This hatch closes the belly of a survey drone and comes off at every battery change; 40 are needed a year. Measured from the nose tip, x aft and z up, the body is an ellipsoid centred at x = 352 mm, 352 mm in half-length and 61 mm in radius. Its opening is a round-ended slot from x = 86 to 544, 64 mm wide, with a rebate 3.5 mm wide and 1.0 mm deep. M3 threads wait on the centre line at x = 93 and 537, square to the skin, in pockets 9.2 mm wide and 2.8 mm deep. Two 6 × 3 mm magnets in the body face down at x = 300, y = ±23.5, z = −46. A camera lens, 24 mm across, looks down at x = 428 and ends at z = −51; it needs a clear 30 × 1 mm window. At 25 m/s the air may pull with 11 N. Rain that enters the body must get out here.

The hatch must continue a doubly curved skin and carry seats for screws, magnets and a window. Sintered PA12 gives all of that in one piece without a mould, which suits 40 a year.

- **Skin:** 0.8 mm thick in the 1.0 mm rebate, with 0.4 mm of room round the edge.
- **Screws:** two countersunk M3, sunk 0.2 mm, in pads 2.8 mm thick that enter the body's pockets.
- **Magnets:** two 9 mm posts rise to z = −46 and hold the middle, because the screws stand 444 mm apart.
- **Ribs:** four, 1 mm thick and 4 mm high, stiffen the skin between the front screw and the magnets. They are 54 mm wide, to pass the 57 mm left inside the rebate.
- **Window:** a ledge at z = −56.5 leaves 26 mm clear for the 24 mm lens.
- **Drains:** twelve 3 mm holes. Eight straddle the ribs, so no bay between them holds water, and two lie at x = 352, where the belly is deepest with the body level. In flight the wing needs the nose a few degrees up: at 5° the belly is deepest at x = 511, and water would stand 7 mm deep there before it reached the pair at x = 352. So the last two lie at x = 510. At 5° the window's ledge still holds back a puddle 1.5 mm deep, less than 1 ml. If the drone is parked more steeply tail-down, water behind the last pair can only seep out past the hatch's aft edge.

The model, in CadQuery:

```python
"""Belly hatch. Belly hatch with its ribs, drains and the survey window"""

import math
import cadquery as cq

SIDES = (1, -1)  # right, left
WALL = 0.8
GAP = 0.2  # between printed pieces
BOND = 0.3  # play of a bonded seat, on the diameter
SEAM = 598
FORE = (352, 352, 61)
M3_CLEAR = 3.4
HEAD_RATIO = 2.24  # countersunk head over thread
BOSS_D = 8
PAD = 2.6  # thickness under a flush M3 screw
SUNK = 0.2
BELLY = 270  # about x, from the right wing
HATCH_X = (86, 544)
HATCH_W = 64
HATCH_SCREWS = (93, 537)
HATCH_RIBS = (140, 180, 220, 260)
DRAIN_D = 3
DRAIN_ANGLE = 4
FLIGHT_DRAIN_X = 510  # the belly is deepest here in flight, 5 degrees nose-up
MAGNET_D, MAGNET_H, MAGNET_Y, MAGNET_Z = 6, 3, 23.5, -46
FRAME_T = 1
FRAME_DEPTH = 4
MID_FRAME = 300
DECK_W = 54
SURVEY_X = 428
WINDOW_D, WINDOW_T, WINDOW_Z = 30, 1, -56.5


def hull_radius(x):
    centre, half, radius = FORE
    return radius * math.sqrt(1 - ((x - centre) / half) ** 2)


def meridian(inset):
    """The ellipsoid's outline from its tip to the seam, inset square to the skin."""
    centre, half, radius = FORE
    tip, seam = math.pi, math.acos((SEAM - centre) / half)
    points = []
    for k in range(32):
        turn = tip + (seam - tip) * k / 32
        nx, nz = radius * math.cos(turn), -half * math.sin(turn)
        scale = inset / math.hypot(nx, nz)
        points.append((centre + half * math.cos(turn) - nx * scale, -radius * math.sin(turn) - nz * scale))
    return [*points, (SEAM, inset - hull_radius(SEAM))]


def hull(inset):
    """The fore end of the body's solid, inset from the skin."""
    return (
        cq.Workplane("XZ")
        .spline(meridian(inset), parameters=list(range(33)))
        .lineTo(SEAM, 0)
        .close()
        .revolve(360, (0, 0), (1, 0))
    )


def on_skin(x, angle=BELLY):
    """A plane on the body's skin, facing out."""
    slope = hull_radius(x + 0.5) - hull_radius(x - 0.5)
    along = cq.Vector(1, 0, 0)
    way = cq.Vector(0, math.cos(math.radians(angle)), math.sin(math.radians(angle)))
    return cq.Plane(
        origin=along * x + way * hull_radius(x),
        xDir=along + way * slope,
        normal=way - along * slope,
    )


def hatch_prism(grow, top=-22):
    """The hatch's outline, standing through the belly."""
    return (
        cq.Workplane("XY", origin=(sum(HATCH_X) / 2, 0, top))
        .slot2D(HATCH_X[1] - HATCH_X[0] + 2 * grow, HATCH_W + 2 * grow)
        .extrude(-50)
    )


HATCH_SEATS = [on_skin(x) for x in HATCH_SCREWS]
MAGNETS = cq.Workplane("XY", origin=(0, 0, MAGNET_Z)).pushPoints([(MID_FRAME, side * MAGNET_Y) for side in SIDES])

# The space inside the skin, less the ribs, magnet seats, window rim and screw bosses
room = hull(WALL)
for x in HATCH_RIBS:
    section = cq.Workplane("YZ", origin=(x, 0, 0))
    opening = section.circle(hull_radius(x) - FRAME_DEPTH - WALL).extrude(FRAME_T, both=True)
    rib = (
        cq.Workplane("YZ", origin=(x, 0, 0))
        .rect(DECK_W, 2 * FORE[2])
        .extrude(FRAME_T / 2, both=True)
        .cut(opening)
    )
    room = room.cut(rib)
room = room.cut(MAGNETS.circle(MAGNET_D / 2 + 1.5).extrude(-20))
room = room.cut(
    cq.Workplane("XY", origin=(SURVEY_X, 0, WINDOW_Z + WINDOW_T + 0.5)).circle(WINDOW_D / 2 + 1.5).extrude(-10)
)
for seat in HATCH_SEATS:
    room = room.cut(cq.Workplane(seat).workplane(offset=-PAD - SUNK).circle(BOSS_D / 2).extrude(5))

hatch = hull(0).intersect(hatch_prism(-2 * GAP)).cut(room)

# Magnet pockets
hatch = hatch.cut(
    cq.Workplane("XY", origin=(0, 0, MAGNET_Z))
    .pushPoints([(MID_FRAME, side * MAGNET_Y) for side in SIDES])
    .circle((MAGNET_D + BOND) / 2)
    .extrude(-MAGNET_H)
)

# Survey window
window = cq.Workplane("XY", origin=(SURVEY_X, 0, WINDOW_Z))
hatch = hatch.cut(window.circle(WINDOW_D / 2 + GAP).extrude(5))
hatch = hatch.cut(
    cq.Workplane("XY", origin=(SURVEY_X, 0, WINDOW_Z)).circle(WINDOW_D / 2 - 2).extrude(5, both=True)
)

# Drains
for x in (*HATCH_RIBS, FORE[0], FLIGHT_DRAIN_X):
    for side in SIDES:
        drain = cq.Workplane(on_skin(x, BELLY + side * DRAIN_ANGLE)).circle(DRAIN_D / 2).extrude(-2)
        hatch = hatch.cut(drain)

# Seats of the ISO 10642 screws, their heads just under the skin
for seat in HATCH_SEATS:
    head = cq.Workplane(seat).workplane(offset=-SUNK)
    hatch = hatch.cut(head.circle(HEAD_RATIO * 3 / 2).extrude(4))
    hatch = hatch.copyWorkplane(head).cskHole(M3_CLEAR, HEAD_RATIO * 3, 90, depth=4)

result = hatch
```
